- The lever behind a small blade that folds a box flap. The same part works in two places on a case sealer.
- Datum: the pivot axis.
- Pivot: a bronze sleeve 16.04 mm outside, which must turn with this part.
- Blade: a flat steel plate, 3 mm thick and 36 mm wide, with its near face 20 mm from the axis. It reaches 121 mm one way and 49 mm the other.
- Air cylinder: its eye pivots 35 mm from the axis, 42° up from the blade's short direction, on a shoulder screw with an M8 thread. The eye runs 0.2 mm beside this part.
- Load: up to 295 N from the cylinder, which can end up as 85 N at the blade's far tip.
- 400 a year.

A flat rib standing on edge behind the blade is stiff in the direction the flap pushes. I laser cut it from 8 mm S235, weld the blade along its straight edge and zinc plate the pair.

The shape is a band round three points: the cylinder pivot and the two ends of the blade edge. That gives a 102 mm straight edge for the weld and a rib that grows deeper toward the pivot, as the bending does. At the thin end, 80 mm from the axis, 85 N acts 41 mm further out. The rib is 12.5 mm deep there, which gives 17 MPa without counting the blade.

The pivot hole is reamed to 16 mm, so the sleeve presses in with 0.04 mm of interference and needs no screw. The cylinder pivot is tapped M8 through the full thickness, with 8 mm of metal round it.

CAD program (CadQuery, mm):

```python
"""Flap rib."""

from math import acos, atan2, cos, degrees, dist, radians, sin
import cadquery as cq

PLATE = 8


def polar(r, angle, centre=(0, 0)):
    return centre[0] + r * cos(radians(angle)), centre[1] + r * sin(radians(angle))


def heading(a, b):
    return degrees(atan2(b[1] - a[1], b[0] - a[0]))


FLAP_LEVER, FLAP_FACE = (35, 42), 20  # paddle and flap folder share rib and blade


def wrap(*circles):
    """The outline of a band round circles (x, y, r), listed anticlockwise."""
    pairs = list(zip(circles, circles[1:] + circles[:1]))
    angles = [heading(a, b) - degrees(acos((a[2] - b[2]) / dist(a[:2], b[:2]))) for a, b in pairs]
    first = circles[0]
    outline = cq.Workplane("XY").moveTo(*polar(first[2], angles[0], first))
    for (a, b), angle, following in zip(pairs, angles, angles[1:] + angles[:1]):
        middle = angle + (following - angle) % 360 / 2
        outline = outline.lineTo(*polar(b[2], angle, b)).threePointArc(
            polar(b[2], middle, b), polar(b[2], following, b)
        )
    return outline.close()


pin = polar(*FLAP_LEVER)
result = (
    wrap((-80, 6 - FLAP_FACE, 6), (22, 6 - FLAP_FACE, 6), (*pin, 12))
    .moveTo(0, 0)
    .circle(16 / 2)
    .moveTo(*pin)
    .circle(8 / 2)
    .extrude(PLATE / 2, both=True)
)
```
